Design the front half of the sprung jaw in a toy claw; a back half meets it at the seam. 200,000 a year.

Datums are the pin's axis and the seam, which is square to it. The pin is 4.4 mm thick; two barbs at its middle, 5.4 mm across and reaching 2.4 mm from the seam, close to pass this jaw's eye and must open behind it to hold the pin. The opposite jaw's knuckle, 5.4 mm in radius, starts 4.3 mm from the seam, and the claw may be 6.25 mm thick on this side. A torsion spring surrounds the pin: 7.5 mm outside, reaching 2.25 mm from the seam. Its 0.7 mm leg pushes this jaw, 3.4 mm beside the axis, 1.9 mm from the seam and 9 mm long. The other leg, as far behind the seam, stays with the opposite jaw while this one opens by 60 degrees.

The opposite jaw has two teeth in a row of five, pitch 3.6 mm, from 25 to 43 mm out. They are 3.4 mm high, centred on the closing line.

The spring gives 17 N mm shut and 40 N mm open. A child opens the jaw with a thumb, and it grips 10 g.

The jaw needs a knuckle, a home for the spring, three teeth for the free places in the row, and something for the thumb.

As a half shell in ABS it is moulded with 1.5 mm walls and an open side, and the spring can be laid in before the halves close. Two 2 mm dowels, 3 mm long, line up the halves for cementing.

The knuckle has a 5.4 mm radius and is 4 mm high, which leaves 0.3 mm to the other jaw's. An 8 mm cup, 2.6 mm deep, holds the coil with 0.25 mm all round, and a 1.2 mm slot takes the leg. The pin's barbs open in the cup too, and catch on its floor. Above the knuckle, relief of 5.7 mm radius lets the other one turn.

Where teeth pass one another, each flank stands 0.3 mm back from its pitch line, so that they mesh without jamming. A rounded thumb lever stands out behind. A push square to its end acts about 14 mm from the pin: 40/14 is about 3 N of thumb force at full opening. Half a rectangular window and mock screw heads are decoration.

The part in CadQuery (millimetres):

```python
"""Moving jaw."""

from math import acos, atan2, cos, hypot, pi, radians, sin, tan
import cadquery as cq

WALL = 1.5
FREE_DRAFT = 1.0  # faces that fit nothing
LEAD = 0.4  # depth of the funnel in the pin's eye
ROOT_PIN = 31
EYE_D = 4.6
FUNNEL_ANGLE = 35
CLAW_LENGTH, CLAW_WIDTH, CLAW_THICK, CLAW_TIP = 43, 34, 12.5, 9
CLAW_HEEL, CLAW_SHOULDER, CLAW_ROOT = 6, 25, (-1.5, 5)
WINDOW_FROM, WINDOW_TO, WINDOW_WIDTH = 5.5, 21.7, 14.4
JAW_TEETH, JAW_TOOTH, JAW_TOOTH_HEIGHT, JAW_GAP, JAW_EDGE = 5, 3.6, 3.4, 0.3, 0.6
KNUCKLE_R, KNUCKLE = 5.4, 4  # the jaws interleave on the claw's pin
SPRING_WIRE = 0.7
SPRING_D = 6.8
SPRING_LEG = 9
SPRING_ROOM_D, SPRING_ROOM, LEG_SLOT, LEG_SWEEP = 8, 5.2, 1.2, (20, 122)
LEVER_AT, LEVER_ANGLE, LEVER_LENGTH, LEVER_THICK, LEVER_HIGH = (3.8, 13.6), 146, 10, 3.2, 9.6
MOCK_SCREWS = ((30, 7.4, 4.4), (16.5, 12.1, 4.4), (4.3, 7.4, 3))  # x, y, diameter
DOWEL_D, DOWEL_LENGTH, CEMENT_GAP = 2.2, 3, 0.2


def ear(root, rise, radius, thick):
    """Upper half of a lug that tapers along x from its root to a round eye."""
    touch = acos(radius / hypot(root / 2, rise)) - atan2(rise, root / 2)
    middle = (touch + pi / 2) / 2
    return (
        cq.Workplane("XZ")
        .moveTo(0, 0)
        .lineTo(0, root / 2)
        .lineTo(rise + radius * sin(touch), radius * cos(touch))
        .threePointArc((rise + radius * sin(middle), radius * cos(middle)), (rise + radius, 0))
        .close()
        .extrude(thick / 2, both=True)
    )


def slope(height, angle=FREE_DRAFT):
    return height * tan(radians(angle))


def eye_room(face, funnel=LEAD):
    """Half the room of a hinge pin, from the middle along z, with a funnel in the face that lies that high."""
    r = EYE_D / 2
    mouth = r + slope(funnel, FUNNEL_ANGLE)
    return (
        cq.Workplane("XZ")
        .polyline([(0, 0), (r, 0), (r, face - funnel), (mouth, face), (mouth, ROOT_PIN), (0, ROOT_PIN)])
        .close()
        .revolve(360, (0, 0, 0), (0, 1, 0))
    )


def heel(y):
    """Point of the slanting edge between the jaw's root and heel, that far along y."""
    return CLAW_HEEL + (CLAW_ROOT[0] - CLAW_HEEL) * (CLAW_WIDTH / 2 - y) / (CLAW_WIDTH / 2 - CLAW_ROOT[1]), y


def jaw_hollow(inset):
    """Plan of a jaw's hollow, that far inside its walls."""
    y, root = WINDOW_WIDTH / 2, JAW_TOOTH_HEIGHT / 2
    point = CLAW_SHOULDER + (CLAW_LENGTH - CLAW_SHOULDER) * (CLAW_WIDTH - 2 * root) / (CLAW_WIDTH - CLAW_TIP)
    walls = cq.Wire.makePolygon(
        [
            cq.Vector(*heel(y)), cq.Vector(WINDOW_TO, y), cq.Vector(WINDOW_TO, root), cq.Vector(point, root),
            cq.Vector(CLAW_SHOULDER, CLAW_WIDTH / 2), cq.Vector(CLAW_HEEL, CLAW_WIDTH / 2),
        ],
        close=True,
    )
    return cq.Sketch().face(walls.offset2D(-inset, "intersection")[0]).vertices().fillet(0.8).reset()


def knuckle_relief():
    """Room for the other jaw's knuckle."""
    r = KNUCKLE_R + JAW_GAP
    low, high = KNUCKLE, CLAW_THICK / 2
    return cq.Workplane(obj=cq.Solid.makeCone(r, r + slope(high - low), high - low, cq.Vector(0, 0, low)))


def spring_room():
    """A slot for one leg of the spring, a cup for the coil, and a gap in its rim, alike in both halves; the other leg swings through the back half's."""
    x = (SPRING_D + SPRING_WIRE) / 2
    length = SPRING_LEG + 0.6
    sweep = [(2 * KNUCKLE_R * cos(radians(-a)), 2 * KNUCKLE_R * sin(radians(-a))) for a in LEG_SWEEP[::-1]]
    return (
        cq.Workplane("XY")
        .circle(SPRING_ROOM_D / 2)
        .extrude(SPRING_ROOM / 2)
        .moveTo(x - LEG_SLOT / 2, length / 2)
        .rect(LEG_SLOT, length)
        .extrude(SPRING_ROOM / 2)
        .polyline([(0, 0), *sweep])
        .close()
        .extrude(SPRING_ROOM / 2)
    )


half, y, gap = CLAW_THICK / 2, WINDOW_WIDTH / 2, JAW_GAP / 2
first = CLAW_LENGTH - JAW_TEETH * JAW_TOOTH
teeth, level = [(WINDOW_TO, gap)], gap
for k in range(JAW_TEETH):
    new = JAW_TOOTH_HEIGHT / 2 * (-1 if k % 2 == 0 else 1)
    x = first + k * JAW_TOOTH + (JAW_GAP if new < level else -JAW_GAP)
    teeth += [(x, level), (x, new)]
    level = new

lever = (
    ear(LEVER_HIGH + 0.2, LEVER_LENGTH - LEVER_HIGH / 2 + WALL, LEVER_HIGH / 2, LEVER_THICK)
    .faces("|Y")
    .edges("not (<X or <Z)")
    .fillet(LEVER_THICK / 2 - 0.3)
    .translate((-WALL, 0, 0))
    .rotate((0, 0, 0), (0, 0, 1), LEVER_ANGLE)
    .translate((*LEVER_AT, 0))
)

plan = (
    cq.Sketch()
    .polygon([
        heel(y), (WINDOW_TO, y), *teeth, (CLAW_LENGTH, level), (CLAW_LENGTH, CLAW_TIP / 2),
        (CLAW_SHOULDER, CLAW_WIDTH / 2), (CLAW_HEEL, CLAW_WIDTH / 2), heel(y),
    ])
    .vertices(">Y")
    .fillet(3)
    .reset()
    .vertices(cq.selectors.BoxSelector((WINDOW_TO - 1, -JAW_TOOTH_HEIGHT, -1), (CLAW_LENGTH + 1, y + 1, 1)))
    .fillet(0.75)
    .reset()
)
# the root runs up into the jaw, so that the window's corner stays sharp
root = (
    cq.Workplane("XY")
    .polyline([(2, 2), (WINDOW_FROM, 4), (WINDOW_FROM, y + 4), heel(y + 4), CLAW_ROOT, (CLAW_ROOT[0], 2)])
    .close()
    .extrude(half, taper=FREE_DRAFT)
)
hollow = cq.Workplane("XY").placeSketch(jaw_hollow(WALL)).extrude(half - WALL, taper=FREE_DRAFT)

jaw = (
    cq.Workplane("XY")
    .placeSketch(plan)
    .extrude(half, taper=FREE_DRAFT)
    .union(root)
    .faces(">Z")
    .edges()
    .fillet(JAW_EDGE)
    .union(lever)
    .cut(hollow)
    .cut(knuckle_relief())
    .union(cq.Workplane(obj=cq.Solid.makeCone(KNUCKLE_R, KNUCKLE_R - slope(KNUCKLE), KNUCKLE)))
    .cut(eye_room(KNUCKLE))
    .cut(spring_room())
)

for x, y, d in MOCK_SCREWS:
    jaw = jaw.cut(cq.Workplane(obj=cq.Solid.makeTorus(d / 2, 0.25, cq.Vector(x, y, half))))
    for turn in (45, -45):
        jaw = jaw.cut(cq.Workplane("XY").box(0.6 * d, 0.6, 0.6).rotate((0, 0, 0), (0, 0, 1), turn).translate((x, y, half)))

for x, y, _ in MOCK_SCREWS[:2]:  # two dowels locate the halves, which are cemented together
    d = DOWEL_D + 1
    boss = cq.Solid.makeCone(d / 2 - slope(half), d / 2, half - WALL, cq.Vector(x, y, 0))
    dowel = cq.Workplane("XY").circle((DOWEL_D - CEMENT_GAP) / 2).extrude(DOWEL_LENGTH, both=True).translate((x, y, 0))
    jaw = jaw.union(cq.Workplane(obj=boss)).union(dowel)

result = jaw.edges("<Z").chamfer(0.3)
```
